- Keeps the enamelled wire of a 24 V motor winding off the steel edges of one stator slot.
- Datum: motor axis. The slot lies between two teeth, each 4.6 wide with parallel sides, 30° apart. Its flat floor is 25.0 out, with 0.55 corner radii; the tooth shoes end at 17.2.
- The steel stack is 75 long. A 1 mm plastic insulator with the same slot shape lies on each end.
- Wires of 1.2 mm run along the teeth, 0.3 off the steel, between radius 17.7 and 24.5.
- The winding needle enters from the bore.
- Class F heat; the winding is varnished and baked afterwards.
- 120,000 a year, twelve for each motor.

At 24 V the danger is a scraped wire, not a spark through the film. A thin tough sheet is enough, and space sets the limit: the wire leaves 0.3 mm beside each tooth. The liner is 0.25 thick.

It is a channel that covers both tooth sides and the floor and stays open to the bore for the needle. Its edges start at radius 17.4, just behind the shoes, which keep it from sliding inward. Its corners follow the slot's radius, so it lies flat on the steel.

The length is 77, the stack plus both insulators. The joints between steel and plastic are therefore covered, where a sharp sheet edge could cut the enamel.

A polyester laminate can be die-cut flat and folded hot, which suits 120,000 pieces with no mould. The baked varnish fixes it in place.

The model, in OpenSCAD:

```openscad
// Slot liner.

$fn = 96;

SLOTS = 12;
STACK_L = 75;
TOOTH_W = 4.6;
YOKE_U = 25.3;
SLOT_ROUND = 0.55;
INSULATOR_T = 1;
LINER_T = 0.25;
LINER_FROM = 17.4;

HALF_SLOT = 180 / SLOTS;
LINER_L = STACK_L + 2 * INSULATOR_T;

// A point [x, y], turned about the origin.
function turned(point, angle) = [
    point[0] * cos(angle) - point[1] * sin(angle),
    point[0] * sin(angle) + point[1] * cos(angle)
];

function reversed(points) = [for (i = [len(points) - 1 : -1 : 0]) points[i]];

// Points on an arc, both ends included.
function arc(centre, radius, from, to) =
    let (steps = ceil($fn * abs(to - from) / 360))
    [for (i = [0 : steps])
        let (a = from + (to - from) * i / steps)
        centre + radius * [cos(a), sin(a)]];

// The inner and outer rounds of a slot corner share this centre.
ROUND_CENTRE = turned([YOKE_U - SLOT_ROUND / tan(45 - HALF_SLOT / 2),
                       TOOTH_W / 2 + SLOT_ROUND], -HALF_SLOT);

function liner_corners(inset) =
    let (side = concat(
        [turned([LINER_FROM, TOOTH_W / 2 + inset], -HALF_SLOT)],
        arc(ROUND_CENTRE, SLOT_ROUND - inset, -90 - HALF_SLOT, 0)))
    concat(side, [for (p = reversed(side)) [p[0], -p[1]]]);

linear_extrude(height = LINER_L)
    polygon(concat(liner_corners(0), reversed(liner_corners(LINER_T))));
```
